Crew pull a sealed data module out of the vehicle after each dive and push it back blind, through a hatch. Design the holder. Datum: the hull axis at the hatch's middle; z runs aft.

The module slides along a line tilted 29.5° from upright toward starboard. It is 40 wide, 120 long and 95 high without its handle, and weighs 0.95 kg. Its underside must sit 25 from the axis. A plug 18 across points down from it at z = 30. The mating socket hangs below the holder by a flange, with M3 screws at z = 10 and 50.

The only support is a vertical rail whose inner face is 100 to starboard, with M6 holes at axis height, z = ±78.

The place is flooded with seawater. Loads are hand pushes. We build 12 a year.

A tilted box on an upright flange is awkward to mill and too rare to mould, so it is printed in PA12 powder as one piece. Nylon also doesn't corrode.

The pocket leaves 0.3 mm on each side of the module, which lines up the plug before it meets the socket. The walls are 5 mm thick and reach 55 up the module, enough to hold it straight while its top and handle stay free to grip. At the rim the pocket opens by 3 mm on each side over the top 6 mm, for blind entry.

The floor is 6 mm thick, with a 20 mm hole for the plug and two holes for M3 inserts that carry the socket.

The socket closes the plug's hole, so without drains up to 0.2 L of seawater can stand in the pocket with its grit, and the module must squeeze it out through the 0.3 mm gap. Two 8 mm holes therefore run along the slide's line, through the floor and the bracket's edge under it, at z = -20 and -50 and 16 mm to starboard of the pocket's middle. That is the pocket's low side, and clear of the socket.

A bracket 10 mm thick and as long as the box joins it to the flange, so a push on the module spreads along the whole length. The flange is 180 × 32 and 8 thick, and puts its M6 holes beyond the box's ends, where a key reaches them.

The part in FreeCAD (millimetres):

```python
"""Data dock."""

import FreeCAD as App
import Part
from FreeCAD import Vector

HULL_R = 160
RAIL_X = 107.5
RAIL_T = 15
RAIL_IN = RAIL_X - RAIL_T / 2
DATA_CLOCK, DATA_SIZE, DATA_SEAT = 29.5, (40, 128.6, 120), 25
DATA_PLUG_Z = 30
DOCK_FLOOR = 6
DOCK_DEPTH = 55
X = Vector(1, 0, 0)
Y = Vector(0, 1, 0)
Z = Vector(0, 0, 1)
CLEAR = {6: 6.6}


def block(xs, ys, zs):
    return Part.makeBox(xs[1] - xs[0], ys[1] - ys[0], zs[1] - zs[0], Vector(xs[0], ys[0], zs[0]))


def rod(start, way, d, length):
    return Part.makeCylinder(d / 2, length, start, way)


def centred(length, width, y):
    """A rectangular wire across y, with its length along z."""
    u, v = width / 2, length / 2
    return Part.makePolygon([Vector(-u, y, -v), Vector(-u, y, v), Vector(u, y, v), Vector(u, y, -v), Vector(-u, y, -v)])


def tilt(shape):
    """Turn a shape drawn with +y outward to the data unit's clock angle."""
    return shape.rotated(Vector(0, 0, 0), Z, -DATA_CLOCK)


DOCK_SCREWS = (78, -78)
DATA_SOCKET_ZS = [DATA_PLUG_Z + z for z in (20, -20)]
DATA_DOCK_HOLES = [rod(Vector(RAIL_IN - 9, 0, z), X, CLEAR[6], 10) for z in DOCK_SCREWS]
DOCK_INSERTS = [tilt(rod(Vector(0, DATA_SEAT - DOCK_FLOOR - 1, z), Y, 4, DOCK_FLOOR + 2)) for z in DATA_SOCKET_ZS]
# On the pocket's low side; they also pass the bracket's edge under the floor
DOCK_DRAINS = [tilt(rod(Vector(16, DATA_SEAT + 1, z), -Y, 8, DOCK_FLOOR + 5)) for z in (-20, -50)]

wide, long = DATA_SIZE[0] / 2 + 0.3, DATA_SIZE[2] / 2 + 0.3

plate = block((RAIL_IN - 8, RAIL_IN), (-16, 16), (-90, 90))
plate = plate.makeFillet(8, [e for e in plate.Edges if e.BoundBox.XLength > 1])
bracket = block((23, RAIL_IN - 4), (6, 16), (-long - 5, long + 5))
tray = block((-wide - 5, wide + 5), (DATA_SEAT - DOCK_FLOOR, DATA_SEAT + DOCK_DEPTH), (-long - 5, long + 5))
tray = tray.makeFillet(1, [e for e in tray.Edges if e.BoundBox.ZLength > 1])
dock = plate.fuse(bracket).fuse(tilt(tray)).removeSplitter()

pocket = tilt(block((-wide, wide), (DATA_SEAT, HULL_R), (-long, long)))
lead_in = tilt(Part.makeLoft([centred(2 * (long + w), 2 * (wide + w), DATA_SEAT + DOCK_DEPTH + y) for w, y in ((0, -6), (3.5, 1))], True))
plug = tilt(rod(Vector(0, DATA_SEAT + 1, DATA_PLUG_Z), -Y, 20, 30))
for tool in [pocket, lead_in, plug] + DATA_DOCK_HOLES + DOCK_INSERTS + DOCK_DRAINS:
    dock = dock.cut(tool)

result = dock.removeSplitter()
Part.show(result)
```
